This wheel turns the hollow input sleeve of the reducer that rolls a robot's forearm, and is driven by a 35-tooth, module 1.5 pinion at 90 mm centres. Measured to the rear from a shoulder on the bought sleeve, a 62-tooth, module 0.7 spline of 20 degrees pressure angle and 44.8 mm over the tips, whose teeth are 0.08 mm thin, runs back past a circlip groove that begins at 12 mm, the pinion's face lies from 0 to 12, and the next wheel starts at 18; ahead of the shoulder the sleeve is ground to 49.99 mm for 4 mm, with a ball bearing's face 5 mm away. The room is 150 mm across and greased; the wheel sees 25 N m at peak, both ways, at 1,700 rpm, and 300 are made a year in a shop that can't grind teeth.

The centres and the pinion leave 85 teeth, 130.5 mm over the tips, in a 150 mm room. Peak load is 25 / 0.064 = 390 N at the teeth, about 445 MPa on the flanks, which 42CrMo4 bears in the hardened and tempered state. So I hob it as bought and need no quench.

The sleeve's spline has play, so it can't centre the wheel. I split the two jobs. A ground 50 mm bore, 4 mm long, sits on the sleeve's ground seat and keeps the teeth true; the broached spline behind it only drives. The teeth are hobbed on that same bore.

The step between bore and spline rests on the sleeve's shoulder, and the 12 mm toothed face ends level with the circlip groove, so one clip holds the wheel. The bore needs a small hub, 56 mm across and 4 mm long, which stops 1 mm short of the bearing.

The model, in CadQuery:

```python
"""J4 wheel, for the axis that rolls the forearm.

z = 0 is the hub's front end and z points to the rear, so the sleeve's shoulder lies at z = 4.
"""

import math
import cadquery as cq

LEAD = 0.3  # chamfer of this wheel's bore


def polar(radius, angle):
    return radius * math.cos(angle), radius * math.sin(angle)


BACKLASH = 0.04
PRESSURE_ANGLE = math.radians(20)


def flank(module, teeth, backlash=BACKLASH):
    """Points (radius, half the tooth's angle) up an involute flank."""
    pitch = module * teeth / 2
    base, root, tip = pitch * math.cos(PRESSURE_ANGLE), pitch - 1.25 * module, pitch + module

    def half(radius):
        slope = math.acos(base / radius)
        return (math.pi / 2 - backlash) / teeth + math.tan(PRESSURE_ANGLE) - PRESSURE_ANGLE - math.tan(slope) + slope

    return [(r, half(r)) for r in (root, (root + tip) / 2, tip)]


def toothed(plane, module, teeth):
    """The outline of a spur wheel with a tooth on +x."""
    (root, root_half), (middle, middle_half), (tip, tip_half) = flank(module, teeth)
    for k in range(teeth):
        angle = 2 * math.pi * k / teeth
        start = polar(root, angle - root_half)
        plane = plane.lineTo(*start) if k else plane.moveTo(*start)
        plane = (
            plane.threePointArc(polar(middle, angle - middle_half), polar(tip, angle - tip_half))
            .threePointArc(polar(tip, angle), polar(tip, angle + tip_half))
            .threePointArc(polar(middle, angle + middle_half), polar(root, angle + root_half))
        )
    return plane.close()


def spline_points(module, teeth):
    """The outline of the teeth, with a tooth on +x. Their short involute flanks are drawn straight."""
    slope = math.tan(PRESSURE_ANGLE - math.pi / 2 / teeth)
    side = [(module * (teeth / 2 + rise), module * (math.pi / 4 - rise * slope)) for rise in (-1.25, 1.2)]
    tooth = [*((x, -y) for x, y in side), *side[::-1]]
    return [
        polar(math.hypot(x, y), math.atan2(y, x) + 2 * math.pi * k / teeth)
        for k in range(teeth)
        for x, y in tooth
    ]


J4_CENTRE = 50  # nominal diameter of the input sleeve's ground seat
WRIST_MODULE = 1.5
WHEEL_WIDTH = 12
WHEEL_TEETH = 85
SPLINE_MODULE, SPLINE_TEETH = 0.7, 62

hub_d, hub = 56, 4
end = hub + WHEEL_WIDTH
seat = J4_CENTRE / 2
bore = SPLINE_MODULE * (SPLINE_TEETH - 2) / 2

gear = toothed(cq.Workplane("XY", origin=(0, 0, hub)), WRIST_MODULE, WHEEL_TEETH).extrude(WHEEL_WIDTH)
gear = gear.union(cq.Workplane("XY").circle(hub_d / 2).extrude(hub))

# the sleeve's seat and the bore, with their chamfers
inside = (
    cq.Workplane("XZ")
    .polyline([
        (0, end),
        (bore + LEAD, end),
        (bore, end - LEAD),
        (bore, hub + LEAD),
        (bore + LEAD, hub),
        (seat, hub),
        (seat, LEAD),
        (seat + LEAD, 0),
        (0, 0),
    ])
    .close()
    .revolve(360, (0, 0), (0, 1))
)

# the room for the shaft's teeth
spline = cq.Workplane("XY").polyline(spline_points(SPLINE_MODULE, SPLINE_TEETH)).close().extrude(end)

result = gear.cut(inside).cut(spline)
```
